This part hangs a robot's leg under its yaw gear. All sizes are from the hip's centre, where roll and pitch axes cross; z is up, y backward.

Above, the yaw gear's hub, Ø90 with eight M12 on a 54 circle and two Ø8 dowels on 68, meets it at z = 158 and enters by 2. In front, the roll drive's nose runs in a thin bearing, 120 × 136 × 8, from y = -108 to -100, which a ring with eight M4 on a 148 circle keeps in. Behind, a plate from the roll gear bolts on at y = 88: M12 at x ±38, z 112 and 132, and Ø12 dowels at x ±17, z 122.

The roll drive turns within a radius of 83. The thigh's ends, Ø160 round the pitch axis, begin 100 outboard, where a Ø132 boss reaches in to 84, and 83.5 inboard, and must clear at 25° and 20° of roll. Roll torque peaks at 1070 Nm. Two a year.

It has to reach over the roll drive and hold it at both ends, so it is a bridge with a ring in front, an open rear for the bolted plate and a neck on top. The drive then slides in from behind. For two pieces I mill it from 7075; a weldment would lose strength and warp at the bearing's seat.

The bridge is 100 wide and runs from z = 102 to 142, clear of the drive's 83. Narrow is right here, because the thigh's ends swing up beside it. The tightest place is inboard: at 20° of roll the thigh's end passes 1.1 mm from the bridge's side, and at 20.6° it touches, so the bridge must not grow wider. The round neck, Ø130, starts only at z = 122: at 25° of roll the thigh passes 3 mm under its edge.

A pocket from below leaves 8 mm side walls. Under the hub a 5 mm floor is clamped between hub and a steel ring beneath the M12 heads. The front ring is 14 thick, with the bearing's seat in its face. The rear dowels carry load with the screws, so their holes are reamed tight, to 11.97.

CAD program (build123d, mm):

```python
"""Hip yoke."""

import math
from functools import cache
from build123d import *

LINK = 450
ANKLE_Z = 280
HIP_Z = ANKLE_Z + 2 * LINK
LEAD = 0.5  # lead-in chamfer of bores and spigots
BLEND = 10.5  # inside corners that the 20 mm cutter leaves
PILOT_D = 32
OUTPUT_PCD = 54
OUTPUT_SCREWS = 8
OUTPUT_M = 12
SEAL_BORE = 90
GEAR_FACE = -56
LINK_FACE = -58
HUB_FACE = -60
WASHER_SEAT, WASHER_ROOM_D = -65, 78  # a steel ring spreads the output screws' 8 x 53 kN over the link, at 200 MPa
HUB_DOWEL_PCD = 68
SUPPORT_D = 136
SUPPORT_W = 8
SUPPORT_LIP_D = 130
ROLL_Y = 30
SUPPORT_SEAT = SUPPORT_D + 0.07
RING_D = 160
RING_PCD = 148
RING_SCREWS = 8
RING_FRONT = -108
RING_BACK = -94
BASE_NEAR = 102
BASE_FAR = 142
YOKE_W = 100
NECK_D = 130
NECK_LOW = 122
BACK_Y = ROLL_Y - LINK_FACE
BACK_SCREWS = [(x, z) for x in (-38, 38) for z in (112, 132)]
BACK_END_T = 12
BACK_DOWELS = [(-17, 122), (17, 122)]
BACK_DOWEL_D = 12
BACK_DOWEL_L = 28
BACK_DOWEL_PRESS = BACK_DOWEL_D - 0.03
TAB_R = 91
DOWEL_D = 8
DOWEL_L = 16
DOWEL_SLIP = DOWEL_D + 0.03
DECK_LOW = 1340
YAW_Z = DECK_LOW - GEAR_FACE
THREAD = {3: (0.5, 3.4, 5.5, 2.5), 4: (0.7, 4.5, 7, 3), 5: (0.8, 5.5, 8.5, 4), 6: (1, 6.6, 10, 5), 8: (1.25, 9, 13, 6), 10: (1.5, 11, 16, 8), 12: (1.75, 13.5, 18, 10)}
DOWN = (Align.CENTER, Align.CENTER, Align.MAX)
CUT = Mode.SUBTRACT


def frame(origin, z=(0, 0, 1), x=(1, 0, 0)):
    return Plane(origin, x_dir=x, z_dir=z).location


def above(z):
    """A face at height z that looks up."""
    return Pos(0, 0, z)


def bolt_circle(pcd, count, start=None):
    start = 180 / count if start is None else start
    return [(pcd / 2 * math.cos(a), pcd / 2 * math.sin(a)) for a in (math.radians(start + 360 * k / count) for k in range(count))]


OUTPUT = bolt_circle(OUTPUT_PCD, OUTPUT_SCREWS)
RING = bolt_circle(RING_PCD, RING_SCREWS)
HUB_DOWELS = bolt_circle(HUB_DOWEL_PCD, 2, 90)
OUTPUT_HOLE = THREAD[OUTPUT_M][1]


def turned_round(spots):
    return [(a, -b) for a, b in spots]


def facing_front(y, z=0):
    """A face that looks forward; its own x and y are x and z."""
    return frame((0, y, z), (0, -1, 0))


def facing_back(y, z=0):
    return frame((0, y, z), (0, 1, 0))


def turned(points, at=Location(), mode=Mode.ADD):
    """Revolves a section of (diameter, z) corners; a third number chamfers its corner."""
    spots, corners = [Vector(p[0] / 2, p[1]) for p in points], []
    for k, (point, spot) in enumerate(zip(points, spots)):
        beside = spots[k - 1], spots[(k + 1) % len(spots)]
        corners += [spot + (other - spot).normalized() * point[2] for other in beside] if len(point) > 2 else [spot]
    with BuildSketch(Plane(at * Plane.XZ.location)) as section:
        Polygon(*corners, align=None)
    revolve(section.sketch, Axis(at), mode=mode)


def slab(shape, low, high, plane=Plane.XY, mode=Mode.ADD):
    extrude(plane.offset(low) * shape, high - low, dir=plane.z_dir, mode=mode)


def disc(diameter, centre=(0, 0)):
    with BuildSketch() as shape:
        with Locations(centre):
            Circle(diameter / 2)
    return shape.sketch


def outline(*corners):
    """A polygon; a third number rounds its corner."""
    with BuildSketch() as shape:
        Polygon(*[c[:2] for c in corners], align=None)
        for x, y, radius in (c for c in corners if len(c) > 2):
            fillet(shape.vertices().sort_by_distance((x, y, 0))[0], radius)
    return shape.sketch


def oblong(x0, x1, y0, y1, radius=None):
    return outline(*[(x, y, radius) if radius else (x, y) for x, y in ((x0, y0), (x1, y0), (x1, y1), (x0, y1))])


def tangents(circles):
    """For circles (x, y, r) in anticlockwise order, hollow ones with r < 0: the direction in which a taut line arrives at each, and leaves it."""
    ways = [math.atan2(b[1] - a[1], b[0] - a[0]) - math.asin((b[2] - a[2]) / math.dist(a[:2], b[:2])) for a, b in zip(circles, circles[1:] + circles[:1])]
    return [(ways[k - 1], ways[k - 1] + math.copysign((math.copysign(1, c[2]) * (ways[k] - ways[k - 1]) + 1e-9) % math.tau, c[2])) for k, c in enumerate(circles)]


def touch(circle, way):
    return Vector(circle[0] + circle[2] * math.sin(way), circle[1] - circle[2] * math.cos(way))


def wrap(*circles):
    """The shape inside a taut line round circles (x, y, r); r = 0 is a sharp corner."""
    turns = tangents(circles)
    with BuildSketch() as shape:
        with BuildLine():
            for k, (circle, (arrive, leave)) in enumerate(zip(circles, turns)):
                Line(touch(circles[k - 1], arrive), touch(circle, arrive))
                if circle[2]:
                    ThreePointArc(touch(circle, arrive), touch(circle, (arrive + leave) / 2), touch(circle, leave))
        make_face()
    return shape.sketch


def blended(*shapes, less=(), radius=BLEND, pocket=False):
    """Shapes joined, with the cutter's radius in each inside corner; of a pocket, in each outside corner."""
    with BuildSketch() as shape:
        for piece in shapes:
            add(piece)
        for piece in less:
            add(piece, mode=CUT)
        corners = []
        for face in shape.faces():
            for vertex in face.vertices():
                spot = Vector(vertex)
                ways = [e % 0 if (e @ 0 - spot).length < 1e-4 else -(e % 1) for e in face.edges() if any((e @ t - spot).length < 1e-4 for t in (0, 1))]
                if len(ways) == 2 and (middle := ways[0] + ways[1]).length > 0.02 and face.is_inside(spot + middle.normalized() * 0.1) == pocket:
                    corners.append(spot)
        for spot in corners:
            fillet(shape.vertices().sort_by_distance(spot)[0], radius)
    return shape.sketch


def drill(face, spots, *steps):
    """Holes into a face, each step a (diameter, depth)."""
    with Locations(*[face * Pos(*spot) for spot in spots]):
        for diameter, depth in steps:
            Cylinder(diameter / 2, depth, align=DOWN, mode=CUT)


def tap(face, spots, size, engaged):
    """Blind threads for screws that go in so far: the tap runs on past the screw, and the drill past the tap."""
    pitch = THREAD[size][0]
    extra = math.ceil(3.2 * pitch) / 2
    drill(face, spots, (size, engaged + extra), (round(size - pitch + 0.01, 1), engaged + 2 * extra))


def dowel_holes(face, spots, diameter=DOWEL_D, engaged=DOWEL_L / 2):
    drill(face, spots, (diameter, engaged + 0.5), (round(diameter - 0.2, 1), engaged + 1.5))


def hub_socket(at, thickness):
    """Where the yaw gear's hub enters: a pilot, holes for eight screws and two dowels, and under the floor the steel ring's seat."""
    turned([(0, HUB_FACE), (SEAL_BORE + 0.05, HUB_FACE), (SEAL_BORE + 0.05, LINK_FACE, LEAD), (SEAL_BORE + 3, LINK_FACE), (0, LINK_FACE + 1)], at, CUT)
    slab(disc(WASHER_ROOM_D) - disc(PILOT_D - 0.1), LINK_FACE - thickness, WASHER_SEAT, Plane(at), CUT)
    drill(at * above(HUB_FACE), OUTPUT, (OUTPUT_HOLE, HUB_FACE - WASHER_SEAT))
    drill(at * above(HUB_FACE), HUB_DOWELS, (DOWEL_SLIP, HUB_FACE - WASHER_SEAT))


def support_seat(at, bore, lip, depth, through):
    """A thin bearing's seat in the face at, and the lip behind it."""
    turned([(0, 1), (bore + 3, 0), (bore, 0, LEAD), (bore, -depth), (lip, -depth), (lip, -through), (0, -through)], at, CUT)


def back_seat(flip):
    """Threads for the back plate, and holes reamed undersize for its dowels."""
    tap(facing_back(BACK_Y), flip(BACK_SCREWS), 12, 18)
    dowel_holes(facing_back(BACK_Y), flip(BACK_DOWELS), BACK_DOWEL_PRESS, BACK_DOWEL_L - BACK_END_T)


def ring_seat():
    """The thin bearing slides in, and a separate ring, screwed to this face, keeps it there."""
    support_seat(facing_front(RING_FRONT), SUPPORT_SEAT, SUPPORT_LIP_D, SUPPORT_W, RING_BACK - RING_FRONT)
    tap(facing_front(RING_FRONT), RING, 4, 6)


@cache
def make_hip_yoke():
    half, top = YOKE_W / 2, DECK_LOW - HIP_Z + LINK_FACE - GEAR_FACE
    with BuildPart() as yoke:
        slab(blended(wrap((0, 0, RING_D / 2), (half, 82, 0), (-half, 82, 0)), oblong(-32, 32, -TAB_R, 0) & disc(2 * TAB_R), radius=5.5), -RING_BACK, -RING_FRONT, Plane.XZ)  # ring and tab
        slab(outline((RING_FRONT, 70), (RING_BACK, 70), (RING_BACK, 76, BLEND), (-62, BASE_NEAR, BLEND), (BACK_Y, BASE_NEAR), (BACK_Y, BASE_FAR), (0, BASE_FAR), (0, NECK_LOW), (-69, NECK_LOW), (RING_FRONT, 82)),
             -half, half, Plane.YZ)
        slab(blended(disc(NECK_D), oblong(-half, half, 0, BACK_Y)), NECK_LOW, BASE_FAR)
        turned([(0, BASE_FAR), (NECK_D, BASE_FAR), (NECK_D, top, 2), (0, top)])
        hub_socket(above(YAW_Z - HIP_Z) * Rot(0, 0, 90), top - BASE_NEAR)
        ring_seat()
        slab(oblong(8 - half, half - 8, -54, 52, 30), BASE_NEAR, BASE_FAR, mode=CUT)  # lightening
        back_seat(turned_round)
    return yoke.part


result = make_hip_yoke()
```
